Air from a robot vacuum's fan has to be collected and sent rearward over the main board, by a housing that closes the fan from above. Datum: fan axis, top of the flat base plate at z = 0, x rearward, y to the right, mm. The impeller is 52 across and spans z = 0.8 to 9; it turns anticlockwise seen from above, at 12,000 rpm, and should hold 500 Pa. Fixing holes through the base into the chassis are at (-5.5, 36), (-28.5, -28) and (34.5, -24). Screw heads of a board overhead end at z = 12.3, and the main board begins at x = 56.5. The motor below can overheat if it jams, so the housing must not carry a flame. 50,000 a year.

The wall is a spiral that widens the way the impeller turns: 1.3 mm of gap at the tongue, 10 mm at the end. The air slows there and its speed turns into pressure. It leaves by a mouth 16 mm wide and 9.8 mm high at x = 26.5, pointing at the board.

The roof passes 0.8 mm over the impeller's closed back, since a wider gap would only cost height. With a wall of 1.8 mm the top comes to z = 11.6, just under the screw heads.

Flame-retardant PC-ABS meets the fire demand and moulds accurately enough for that gap. The mouth's edge leans back 3 degrees, so the two halves of the mould shut on each other there and no slide is needed. Three ears, 2 mm thick, lie on the base; the same screws clamp housing and base to the chassis.

CAD program (build123d, mm):

```python
"""Scroll, drawn where it stands in the robot: the brief's datum lies at (-16.5, 0, 41.5) here, with the axes the same way."""

import math
from build123d import *

DRAFT = 0.6
SHUT_OFF = 3  # the draft of windows in which one half of a mould shuts on the other
CLEAR = {2.2: 2.5, 2.9: 3.2}
FLANGE = 2  # what a screw clamps
RADIUS, HEIGHT = 120, 65
BAY_X = 33.5
FAN_X = -16.5
FAN_Z = 39.5
SCROLL_WALL = 1.8
SCROLL = [(-50, 27.3), (0, 28), (45, 28.6), (90, 29.2), (180, 30.6), (225, 33), (270, 36)]  # bearing, radius
SCROLL_Z, SCROLL_MOUTH_X, SCROLL_TONGUE_Y = 51.3, 10, -20
FAN_SCREWS = [(-22, 36), (-45, -28), (18, -24)]


def polar(r, angle, about=(0, 0)):
    return about[0] + r * math.cos(math.radians(angle)), about[1] + r * math.sin(math.radians(angle))


def both(*points):
    """The points and their mirror images on the other side of the robot."""
    return [(p[0], s * p[1], *p[2:]) for p in points for s in (-1, 1)]


def rect(x0, x1, y0, y1, radius=0, twin=False):
    with BuildSketch() as s:
        middle = ((x0 + x1) / 2, (y0 + y1) / 2)
        with Locations(*(both(middle) if twin else [middle])):
            if radius:
                RectangleRounded(abs(x1 - x0), abs(y1 - y0), radius)
            else:
                Rectangle(abs(x1 - x0), abs(y1 - y0))
    return s.sketch


def discs(d, *points):
    with BuildSketch() as s:
        with Locations(*[p[:2] for p in points or [(0, 0)]]):
            Circle(d / 2)
    return s.sketch


def poly(*points):
    """A closed outline; a third number rounds that corner."""
    if sum(a[0] * b[1] - b[0] * a[1] for a, b in zip(points, points[1:] + points[:1])) < 0:
        points = points[::-1]
    with BuildSketch() as s:
        Polygon(*[p[:2] for p in points], align=None)
        for x, y, radius in (p for p in points if len(p) == 3):
            fillet(s.vertices().sort_by_distance((x, y, 0))[0], radius)
    return s.sketch


def rise(sketch, z0, z1, draft=DRAFT, mode=Mode.ADD):
    """Extrudes a plan from z0 up or down to z1; it narrows toward z1."""
    extrude(Pos(Z=z0) * sketch, amount=z1 - z0, taper=draft, mode=mode)


def cut(sketch, z0, z1, draft=DRAFT):
    rise(sketch, z0, z1, draft, Mode.SUBTRACT)


def capped(sketch, z0, z1, radius, draft=DRAFT, mode=Mode.ADD):
    """As rise, with the edge round the far end rounded."""
    with BuildPart() as solid:
        rise(sketch, z0, z1, draft)
        fillet(level(solid, z1), radius)
    add(solid.part, mode=mode)


def level(solid, z):
    """The edges that lie at this height."""
    return ShapeList(e for e in solid.edges() if all(abs((e @ t).Z - z) < 0.001 for t in (0, 0.5, 1)))


def across(sketch, y0, y1, mode=Mode.ADD):
    """Extrudes a side view (x, z) from y0 to y1."""
    extrude(Plane.XZ.offset(-y0) * sketch, amount=y0 - y1, mode=mode)


def setback(height):
    """How far a shut-off leans over this height."""
    return height * math.tan(math.radians(SHUT_OFF))


def scroll(grow=0):
    """The spiral round the impeller, and its mouth toward the rear."""
    centre = (FAN_X, 0)
    points = [polar(r + grow, a, centre) for a, r in SCROLL]
    with BuildSketch() as s:
        with BuildLine():
            for k in range(0, len(points) - 1, 2):
                ThreePointArc(*points[k:k + 3])
            Line(points[-1], points[0])
        make_face()
        add(rect(FAN_X, SCROLL_MOUTH_X + (0 if grow else 2), points[-1][1], SCROLL_TONGUE_Y + grow))
        if grow:  # the crotch behind the tongue
            fillet(s.vertices().sort_by_distance((*points[0], 0))[0], 1.2)
    return s.sketch


def fan_ears():
    with BuildSketch() as s:
        for x, y in FAN_SCREWS:
            with Locations(Location((x, y), math.degrees(math.atan2(-y, FAN_X - x)))):
                with Locations((7, 0)):
                    SlotCenterToCenter(14, 7)
    return s.sketch


def past_mouth():
    """The room beyond the scroll's mouth, which leans back."""
    foot = FAN_Z + FLANGE
    with BuildPart() as room:
        side = poly((SCROLL_MOUTH_X, foot), (BAY_X, foot), (BAY_X, HEIGHT), (SCROLL_MOUTH_X - setback(HEIGHT - foot), HEIGHT))
        across(side, -RADIUS, SCROLL_TONGUE_Y + 3)
    return room.part


foot = FAN_Z + FLANGE
with BuildPart() as shell:
    capped(scroll(SCROLL_WALL), foot, SCROLL_Z + SCROLL_WALL, SCROLL_WALL / 2)
    add(past_mouth(), mode=Mode.SUBTRACT)
    rise(fan_ears(), foot, foot + FLANGE, 0)
    capped(scroll(), foot, SCROLL_Z, SCROLL_WALL / 2, mode=Mode.SUBTRACT)
    cut(discs(CLEAR[2.2], *FAN_SCREWS), foot, foot + FLANGE, 0)

result = shell.part
```
